Needed: 400 lids a year for the connection box on a welding robot's base, sealed to IP54 against a 3 mm rubber gasket that must be squeezed by 0.6 mm. Positions are given across from the box's centre line and up from the floor. The box's rim is 287 x 267 mm, centred at 0, 187, with M5 threads at ±134 across at heights 63, 187 and 311, one more at 0, 63, and M4 threads at ±45, 313. The lid carries a power connector centred at 0, 150, which needs a cut-out of 112 x 35 mm and M4 screws at 130 x 32 mm. A circuit board of 170 x 100 mm behind it, centred at 0, 255, must be reached without moving the lid or its cables; a separate hatch, 208 x 142 mm and centred at 0, 249, closes that access on a foam seal, with M4 screws at ±96 across, 206 and 292 up.

The lid must stay flat between its screws and hold threads for two other parts. A 4 mm plate of S235 does both: M4 has more than five turns in it, so no nuts are needed inside the box. It is laser-cut to the rim's 287 x 267 mm; the threads are drilled and tapped in a jig, and it is painted.

A window of 176 x 110 mm opens onto the board. The hatch overlaps it by 16 mm all round, which gives the foam its land.

The window leaves only a 16.5 mm strip along the top edge. Held at its corners alone, that strip would span 268 mm and bow off the gasket. The two M4 screws divide it into spans of about 90 mm. They lie under the hatch's rim, so their holes are countersunk and the foam seals over them. The seven M5 stand clear of the hatch and have plain 5.5 mm holes.

The part in OpenSCAD (millimetres):

```openscad
/* Box lid, drawn lying flat: x runs across from the box's centre line, y up from the floor, and z out of the box from the lid's back face.
The Bolts are listed as they stand on the robot: out, across, up. */

$fn = 96;
eps = 0.01;

// ISO 273, medium
CLEAR_M4 = 4.5;
CLEAR_M5 = 5.5;
SUNK_HEAD = 2.24;  // an ISO 10642 head is 2.24 diameters across

BOX_FRONT = 277;
BOX_OUTLINE = [-145, 145, 52, 322, 10];  // u0, u1, v0, v1, radius
LID_INSET = 1.5;
GASKET = 1.5;
GASKET_SQUEEZE = 0.5;
LID_THICKNESS = 4;
MOTOR_SOCKET_AT = [0, 150];
MOTOR_SOCKET = [112, 35];
HATCH_WINDOW = [-88, 88, 194, 304, 6];
HATCH_X = BOX_FRONT + LID_THICKNESS + GASKET - GASKET_SQUEEZE;
HATCH_BOLTS = [for (y = [-96, 96], z = [206, 292]) [HATCH_X + LID_THICKNESS, y, z]];
LID_BOLTS = concat(
    [for (y = [-134, 134], z = [63, 187, 311]) [BOX_FRONT + LID_THICKNESS, y, z]],
    [[BOX_FRONT + LID_THICKNESS, 0, 63]]
);
LID_TOP_BOLTS = [for (y = [-45, 45]) [BOX_FRONT + LID_THICKNESS, y, 313]];
SOCKET_BOLTS = [for (u = [-65, 65], v = [-16, 16])
    [BOX_FRONT + LID_THICKNESS + 4, MOTOR_SOCKET_AT[0] + u, MOTOR_SOCKET_AT[1] + v]];
M4 = 4;


// An outline [u0, u1, v0, v1, radius], smaller by so much all round.
module rectangle(shape, inset = 0) {
    r = shape[4] - inset;
    translate([shape[0] + inset, shape[2] + inset])
        offset(r = r) offset(delta = -r)
            square([shape[1] - shape[0] - 2 * inset, shape[3] - shape[2] - 2 * inset]);
}

module at_bolts(bolts) {
    for (p = bolts) translate([p[1], p[2]]) children();
}

// A countersunk clearance hole, down from the face at z = 0.
module sink(size, clear, depth) {
    head = SUNK_HEAD * size / 2;
    cone = head - clear / 2;
    translate([0, 0, -depth]) cylinder(d = clear, h = depth);
    translate([0, 0, -cone]) cylinder(r1 = clear / 2, r2 = head + eps, h = cone + eps);
}

module lid() {
    difference() {
        linear_extrude(LID_THICKNESS) difference() {
            rectangle(BOX_OUTLINE, LID_INSET);
            translate(MOTOR_SOCKET_AT)
                offset(r = 2) offset(delta = -2) square(MOTOR_SOCKET, center = true);
            at_bolts(LID_BOLTS) circle(d = CLEAR_M5);
            rectangle(HATCH_WINDOW);
            at_bolts(concat(SOCKET_BOLTS, HATCH_BOLTS)) circle(d = M4);
        }
        // top screws
        translate([0, 0, LID_THICKNESS])
            at_bolts(LID_TOP_BOLTS) sink(M4, CLEAR_M4, LID_THICKNESS + 1);
    }
}

lid();
```
